- Keeps the solder joints on the back of a battery's circuit board, at up to 28.4 V, from touching the metal plate behind it.
- Datum: the centre between four standoffs, 4.2 mm across, at x ±21, y ±22.5.
- Metal plate: 54 wide, upper edge at y 48.5, reaching far below the board.
- Board: 52 wide, y -26.8 to 61.2, held 3.5 mm off the plate.
- A tape band 0.3 mm thick crosses the plate between the standoffs, y -0.5 to 18.5.
- No force acts on it; it must stay put in shocks of 30 g and at cell temperatures of some 50 °C.
- 6,000 a year, laid on by hand.

Only the area where board and plate face each other needs cover. The film is 53 × 76 mm, from y -28 to 48. It reaches 0.5 mm past the board on each side and 1.2 mm below it, and stays 0.5 mm inside the plate's edges, so it can't catch when the pack is closed.

Flame-retardant polycarbonate film, 0.25 mm thick, is stiff enough to lie flat. With the tape band under it, 2.95 mm stays free for the solder joints. Its adhesive back holds it on the band, so no fastener is needed.

Four 4.4 mm holes drop over the standoffs and place it by hand. The corners have 1 mm radii. A steel-rule die cuts outline and holes in one stroke.

The part in OpenSCAD (millimetres):

```openscad
// Insulating film. Its origin is its middle, on the face toward the plate, 10 mm above the centre between the standoffs.
// GUARD_SCREWS and FILM_Y count y from a level 4.5 mm below that centre.

$fn = 96;

STANDOFF_D = 4.2;
FIT = 0.2;
GUARD_SCREWS = [for (x = [-21, 21], y = [-18, 27]) [x, y]];
FILM = [53, 76, 0.25];
FILM_Y = 14.5;

// A flat piece with round corners and holes [x, y, d].
module slab(size, r, holes = []) {
    linear_extrude(height = size[2])
        difference() {
            offset(r = r)
                square([size[0] - 2 * r, size[1] - 2 * r], center = true);
            for (h = holes)
                translate([h[0], h[1]])
                    circle(d = h[2]);
        }
}

slab(FILM, 1, [for (p = GUARD_SCREWS) [p[0], p[1] - FILM_Y, STANDOFF_D + FIT]]);
```
